The rotor of a 1.8° stepper motor has four steel cores, each 11 mm long and stacked from sheets. Design the standard sheet.

- The stator's bore is 30.01 mm. Its teeth stand at 7.2° pitch, and the air gap is 0.055 mm a side. The rim is ground after assembly.
- The shaft is 12.97 mm across, with one straight keyway 3 mm wide, its floor 5.3 mm from the axis. Cores are glued on.
- Ring magnets, 25 mm outside and 13.1 mm inside, lie against the cores. North and south cores must stand half a tooth pitch apart, all on the same keyway.
- Each core carries a quarter of 1.62 N m.
- The field in the teeth pulsates at up to about 1,250 Hz.
- A core must hold together before it is glued. The last of its 22 sheets is a separate part, with 2 mm holes right through where the standard sheet has its interlocks, so that nothing stands proud against a magnet.
- Quantity: 1.68 million sheets a year.

North and south cores need different tooth positions on one keyway, which would normally take two sheet shapes. Here the key tab lies a quarter pitch off a tooth. Turning a core over puts it a quarter pitch off the other way, so its teeth move by half a pitch, and one progressive die makes both.

The material is 0.5 mm electrical steel, for low eddy losses. Fifty round-bottomed gaps, 1.1 mm wide and 0.9 mm deep, leave teeth about 0.8 mm wide at the 29.9 mm rim. That is the rim as ground. The sheet is punched at 30.1 mm, which leaves 0.1 mm a side for grinding, and its gaps are punched 1 mm deep to end at 0.9 mm. A core can sit 0.015 mm off the axis in its glue, so a sheet punched at 29.9 mm would only clean up all round at 29.87 mm, and the air gap would be 0.07 mm instead of 0.055 mm. The last sheet of each core is ground in the same pass, so its designer is asked for the same 30.1 mm rim.

The tab is 2.97 mm wide and reaches in to 5.6 mm from the axis, clear of the keyway's floor. If the glue carried nothing, a core's 0.4 N m would press its tabs with only about 9 MPa. Four half-sheared pegs, 2 mm across on a 20.5 mm circle, lock the sheets together well inside the teeth.

The model, in build123d:

```python
"""Rotor lamination."""

from functools import cache
from build123d import *

SHEET_T = 0.5
PEG_D, PEG_H = 2, 0.25  # half-sheared interlocks
PEG_GRIP = 0.02  # the die's buttons, which form the pegs, are so much wider than its punches, which form the pits
ROTOR_TEETH = 50
ROTOR_D, ROTOR_GAP_W, ROTOR_GAP_DEPTH = 29.9, 1.1, 0.9  # as ground
GRIND_STOCK = 0.1  # a side, on the rim; it comes off once the cores are glued on the shaft
ROTOR_PEGS = 4
ROTOR_PEG_CIRCLE = 20.5
CORE_SEAT_D = 13
GLUE_GAP = 0.03  # the key tab is so much narrower than the keyway
KEY_W = 3
KEY_TIP = 5.6
TOOTH_PITCH = 360 / ROTOR_TEETH
LOW = (Align.CENTER, Align.CENTER, Align.MIN)


@cache
def rotor_outline():
    """The key tab lies a quarter pitch off a tooth: a core that is turned over is half a pitch out."""
    with BuildSketch() as outline:
        Circle(ROTOR_D / 2 + GRIND_STOCK)
        with PolarLocations(ROTOR_D / 2, ROTOR_TEETH, TOOTH_PITCH / 4):
            SlotOverall(2 * ROTOR_GAP_DEPTH, ROTOR_GAP_W, mode=Mode.SUBTRACT)
        Circle(CORE_SEAT_D / 2, mode=Mode.SUBTRACT)
        with Locations((KEY_TIP, 0)):
            Rectangle(KEY_W, KEY_W - GLUE_GAP, align=(Align.MIN, Align.CENTER))
    return outline.sketch


outline = rotor_outline()
circle = ROTOR_PEG_CIRCLE
count = ROTOR_PEGS
start = 45
last = False

with BuildPart() as sheet:
    extrude(outline, amount=SHEET_T)
    with PolarLocations(circle / 2, count, start):
        Cylinder(PEG_D / 2, SHEET_T if last else PEG_H, align=LOW, mode=Mode.SUBTRACT)
        if not last:
            with Locations((0, 0, SHEET_T)):
                Cylinder((PEG_D + PEG_GRIP) / 2, PEG_H, align=LOW)

result = sheet.part
```
